Gear teeth push a pinion out of a lathe chuck's rim with up to 2.1 kN, and this pin has to stop it. It enters from the chuck's rear face through an M6 x 1 hole, threaded from 3.3 to 10 mm deep, with a 10 mm seat 2.3 mm deep. The pinion's axis lies 25 mm in from that face, square to the pin; its 29.94 mm head has a groove 4.8 mm wide with a 23 mm root, centred on the hole. A flat plate is later bolted against the rear face, and the shop needs 12,000 pins a year.

The pinion must turn freely while the pin blocks it lengthwise, so the pin ends in a plain 4.5 mm tip. This is thinner than the thread's core and leaves 0.3 mm of play in the groove. The tip reaches 3 mm into the groove and stops 0.5 mm short of its root. The thread ends before the pinion's bore.

The load acts about 2.2 mm from the tip's root: 2,100 × 2.2 / 8.9 mm³ gives about 520 MPa. Boron steel 23MnB4 hardened to 34 HRC yields well above that.

At 12,000 a year, cold heading and thread rolling waste little steel. The 9 mm head is 2 mm high and lies 0.3 mm below the rear face. The plate can seat flat, and it keeps the pin from unscrewing. A 1.2 mm slot takes a screwdriver.

CAD program (OpenSCAD, mm):

```openscad
/*
Retaining pin.

z = 0 is the head's underside, 2.3 mm inside the chuck's rear face; the tip points along -z, into the chuck.
*/

$fn = 96;

EDGE = 0.5;
PIN_HEAD_D = 9;
PIN_HEAD_H = 2;
PIN_THREAD = 6.5;
PIN_TIP_D = 4.5;
PIN_LENGTH = 10.7;
PIN_SLOT_W = 1.2;
PIN_SLOT_DEPTH = 1.1;

eps = 0.01;

module pin_section() {
    head = PIN_HEAD_D / 2;
    tip = PIN_TIP_D / 2;
    polygon([
        [0, -PIN_LENGTH], [tip, -PIN_LENGTH], [tip, -PIN_THREAD - EDGE], [6 / 2, -PIN_THREAD], [6 / 2, 0],
        [head, 0], [head, PIN_HEAD_H - EDGE], [head - EDGE, PIN_HEAD_H], [0, PIN_HEAD_H]
    ]);
}

module pin() {
    difference() {
        rotate_extrude() pin_section();
        translate([-PIN_HEAD_D, -PIN_SLOT_W / 2, PIN_HEAD_H - PIN_SLOT_DEPTH])
            cube([2 * PIN_HEAD_D, PIN_SLOT_W, PIN_SLOT_DEPTH + eps]);
    }
}

pin();
```
